A 450 V blind connector needs its fixed half, under battery modules. Datum: its centre on the stacking plane, z up.

The module's 100×46 mm sealing seat lies at z 12 round an 88×37 mm window, with a 3 mm sponge, squeezed to 2. Ears 10 mm wide reach into the window to x ±35, and have M4 threads at x ±40. These lie inside the sponge's ring, so their screws have O-rings under their heads.

The 54×26 mm plug rises to z 21, floats 1.5 mm each way, with a 2 mm key at -y. Grooves of 8.3 to 11.9 mm diameter ring its bus sockets to z 10.2.

Pins stand at y -4.5 (4 mm; earth x 0, bus x ±15) and y 6.5 (six of 1.5 mm, pitch 7). Their 6 and 3 mm seats start at z 29. A 2 mm PBT retainer lies on their collars at z 30 and holds them against mating; it is welded to this half by ultrasound, at two 1.8 mm holes at x ±7.5, y -4.5. Bus metal ends at z 14.5 under an insulating cap, 3.5 mm across. A 12 mm test finger must not reach it.

It must withstand 200 N in mating. 60,000 a year, up to 50 °C.

This half has to catch a plug that may arrive 1.5 mm off centre, and keep a finger off the bus. I mould it in flame-retardant PBT with 30% glass, as one shot forms the cavity, keyway, pin seats and guards.

The cavity is 0.3 mm larger than the plug all round. A 1.5 mm chamfer at its mouth gathers the plug in, and the keyway admits it one way round only.

A tube of 8.9 mm bore surrounds each bus pin and enters the plug's groove. Its rim, at z 10.5, stands 4 mm beyond the pin's metal. At its base the cap leaves a ring only 2.7 mm wide in the tube, too narrow for the finger.

The flange, 96 x 45 mm, covers 4 mm of seat all round the window. Bosses 2 mm high at the screws set the sponge's squeeze. Mating pushes the flange onto its seat, so the screws don't carry that force. The pins are pressed into tapered holes 7.5 mm long, in towers that rise to z 29. Mating pushes them up against the retainer. Ultrasound melts the ends of two pegs into heads that hold the retainer. Pegs that ended flush with its top, at z 32, would leave nothing to melt, so these rise to z 33.5, enough for heads 3 mm across. They are 1.7 mm thick, to slip into its 1.8 mm holes.

The model, in build123d:

```python
"""Receptacle. The fixed half, under each module. Its shrouds and the pins' caps keep a finger off the bus from below; the pins' solder cups stand bare above, inside the module."""

from math import radians, tan
from build123d import *

DRAFT = 1
BOSS_DRAFT = 2
CLEAR = {3: 3.4, 4: 4.5, 5: 5.5, 6: 6.6, 8: 9}  # ISO 273 clearance holes
PRESS = 0.04
BLEND_R = 0.5  # at the roots of moulded ribs and tubes
SPONGE_SET = 2
SPACER_D = 7.5
TIP_R = 0.8
PORT_SEAT = 12
PORT_SCREWS = 80
PLUG_L, PLUG_W, PLUG_FACE, PLUG_WALL, PLUG_PLAY = 54, 26, 21, 2, 0.3
LUG_L = 96
LUG_W = 43
LUG_T = 2.8
NOSE_LEAD, NOSE_DRAFT, TUBE_DRAFT, KEY_W, KEY_OUT = 1.5, 0.75, 0.6, 2, 2
CAVITY_TOP = PLUG_FACE + 0.5
TOWER_TOP = 29
POWER_AT, EARTH_AT = [(-15, -4.5), (15, -4.5)], [(0, -4.5)]  # DC-, DC+; PE
SIGNAL_PITCH = 7
SIGNAL_AT = [((k - 2.5) * SIGNAL_PITCH, 6.5) for k in range(6)]  # 24 V, 0 V, CAN H, CAN L, interlock, address
POWER = dict(pin=4, grip=0.1, finger=5.2, seat=6, collar=7.5, barrel=5.5, wire=3.6, cup=5.5, tube=9, press=PRESS, sleeve=4.6)
SIGNAL = dict(pin=1.5, grip=0.1, finger=2.3, seat=3, collar=4, barrel=2.2, wire=1.3, cup=3.8, tube=4.8, press=0.025, sleeve=1.6)
CONTACTS = (POWER_AT + EARTH_AT, POWER), (SIGNAL_AT, SIGNAL)
SHROUD_TIP = 10.5
SHROUD_BORE = 8.9
SHROUD_T = 1.2
CONTACT_COLLAR_T = 1
RETAINER_T = 2
WELD_PEG_AT, WELD_PEG_D, WELD_WEB_T = [(x / 2, y) for x, y in POWER_AT], 1.7, 2.2
WELD_PEG_H = RETAINER_T + 1.5  # what stands above the retainer is melted into a head
HANG = (Align.CENTER, Align.CENTER, Align.MAX)
DOWN = Rot(180, 0, 0)
SIDES = (-1, 1)


def within(frames, places):
    return [f * p for f in frames for p in places]


def raised(places, by):
    return [p * Pos(0, 0, by) for p in places]


def spots(points, z=0):
    return [Pos(x, y, z) for x, y in points]


def pair(pitch, z=0):
    return [Pos(s * pitch / 2, 0, z) for s in SIDES]


def bores(places, d, depth):
    """Holes that go in from their seats."""
    with BuildPart() as tool:
        with Locations(*places):
            Cylinder(d / 2, depth, align=HANG)
    return tool.part


def bosses(places, d, height, angle=BOSS_DRAFT, end_r=0, ease=fillet):
    """Drafted bosses whose tops are the seats; with a negative angle, cored holes. end_r rounds or bevels the narrow end."""
    with BuildPart() as tool:
        Cone(d / 2 + height * tan(radians(angle)), d / 2, height, align=HANG)
        if end_r:
            ease(tool.faces().filter_by(Plane.XY).sort_by(SortBy.AREA)[0].edges(), end_r)
    return Part() + [place * tool.part for place in places]


def drafted(place, shape, height, angle=BOSS_DRAFT, end_r=0, ease=fillet):
    """A drafted pad of that shape whose top is the seat; with a negative angle, a pocket. end_r rounds or bevels the narrow end."""
    with BuildPart() as tool:
        with BuildSketch():
            add(shape)
        extrude(amount=-height)
        draft(tool.faces().filter_by(Plane.XY, reverse=True), Plane.XY, angle)
        if end_r:
            ease(tool.faces().filter_by(Plane.XY).sort_by(SortBy.AREA)[0].edges(), end_r)
    return place * tool.part


def pad(place, length, width, r, height, angle=BOSS_DRAFT, end_r=0, ease=fillet):
    """The same, oblong."""
    with BuildSketch() as shape:
        RectangleRounded(length, width, r)
    return drafted(place, shape.sketch, height, angle, end_r, ease)


def blend(part, features, r, mode=Mode.ADD, ease=fillet):
    """Adds features to the part that is being built, and rounds or bevels their roots."""
    add(features, mode=mode)
    ease(part.edges(Select.NEW), r)


def plug_key(out, top, foot):
    """The rib that lets the plug in one way round only, grown by out."""
    return pad(Pos(0, -PLUG_W / 2, top), KEY_W + 2 * out, 2 * (KEY_OUT + out), 0.7 + out / 4, top - foot, NOSE_DRAFT, BLEND_R)


RECEPTACLE_RETAINER = Pos(0, 0, TOWER_TOP + CONTACT_COLLAR_T)


def contact_tubes(retainer, roof):
    """A tube round each contact, and two webs between the large ones; they reach into the roof."""
    length = abs(retainer.position.Z - roof)
    with BuildPart() as tubes:
        with BuildSketch() as section:
            with Locations(*POWER_AT, *EARTH_AT):
                Circle(POWER["tube"] / 2)
            SlotCenterPoint(*EARTH_AT, POWER_AT[1], WELD_WEB_T)
            fillet(section.vertices().group_by(Axis.Y)[0] + section.vertices().group_by(Axis.Y)[-1], 2 * BLEND_R)
        extrude(amount=-length)
        draft(tubes.faces().filter_by(Plane.XY, reverse=True), Plane.XY, TUBE_DRAFT)
        add(bosses(spots(SIGNAL_AT), SIGNAL["tube"], length, TUBE_DRAFT))
    return retainer * Pos(0, 0, -CONTACT_COLLAR_T) * tubes.part


def weld_posts(retainer):
    """On the webs; the retainer is welded on their pegs by ultrasound."""
    tops = within([retainer], spots(WELD_PEG_AT))
    return [*[pad(p, 4, WELD_WEB_T - 0.1, 0.5, CONTACT_COLLAR_T, 2) for p in tops], bores(raised(tops, WELD_PEG_H), WELD_PEG_D, WELD_PEG_H)]


def shrouds(out, root):
    """The tubes round the bus's pins, from their tips up to that height, grown by out."""
    tips, high = [p * DOWN for p in spots(POWER_AT, SHROUD_TIP - out)], root - SHROUD_TIP + out
    with BuildPart() as tubes:
        add(bosses(tips, SHROUD_BORE + 2 * (SHROUD_T + out), high, NOSE_DRAFT))
        add(bosses(tips, SHROUD_BORE - 2 * out, high, -NOSE_DRAFT), mode=Mode.SUBTRACT)
        fillet(tubes.edges().group_by(Axis.Z)[0], BLEND_R)
    return tubes.part


RECEPTACLE_MOUTH = PORT_SEAT - SPONGE_SET - LUG_T

roof, out, depth = CAVITY_TOP + PLUG_WALL, PLUG_PLAY + PLUG_WALL, CAVITY_TOP - RECEPTACLE_MOUTH
with BuildPart() as part:
    add(pad(Pos(0, 0, roof), PLUG_L + 2 * out, PLUG_W + 2 * out, 4 + out, depth + PLUG_WALL, NOSE_DRAFT, PLUG_WALL))
    blend(part, plug_key(out, roof - 2 * NOSE_LEAD, RECEPTACLE_MOUTH), TIP_R)
    blend(part, pad(Pos(0, 0, RECEPTACLE_MOUTH + LUG_T), LUG_L, LUG_W + 2, 6, LUG_T, DRAFT), BLEND_R)
    blend(part, contact_tubes(RECEPTACLE_RETAINER, roof), BLEND_R)
    add(pad(Pos(0, 0, CAVITY_TOP), PLUG_L + 2 * PLUG_PLAY, PLUG_W + 2 * PLUG_PLAY, 4 + PLUG_PLAY, depth, NOSE_DRAFT, 2 * BLEND_R), mode=Mode.SUBTRACT)
    chamfer(part.faces().sort_by(Axis.Z)[0].inner_wires()[0].edges(), NOSE_LEAD)
    add(plug_key(PLUG_PLAY, CAVITY_TOP - 2 * NOSE_LEAD, RECEPTACLE_MOUTH), mode=Mode.SUBTRACT)
    add([bosses(spots(points, TOWER_TOP), size["seat"], TOWER_TOP - CAVITY_TOP, -TUBE_DRAFT) for points, size in CONTACTS], mode=Mode.SUBTRACT)  # tapers that grip the pins' seats
    blend(part, shrouds(0, CAVITY_TOP + 1), BLEND_R)
    add([*weld_posts(RECEPTACLE_RETAINER), bosses(pair(PORT_SCREWS, PORT_SEAT), SPACER_D, SPONGE_SET)])
    add(bores(pair(PORT_SCREWS, PORT_SEAT), CLEAR[4], PORT_SEAT - RECEPTACLE_MOUTH), mode=Mode.SUBTRACT)

result = part.part
```
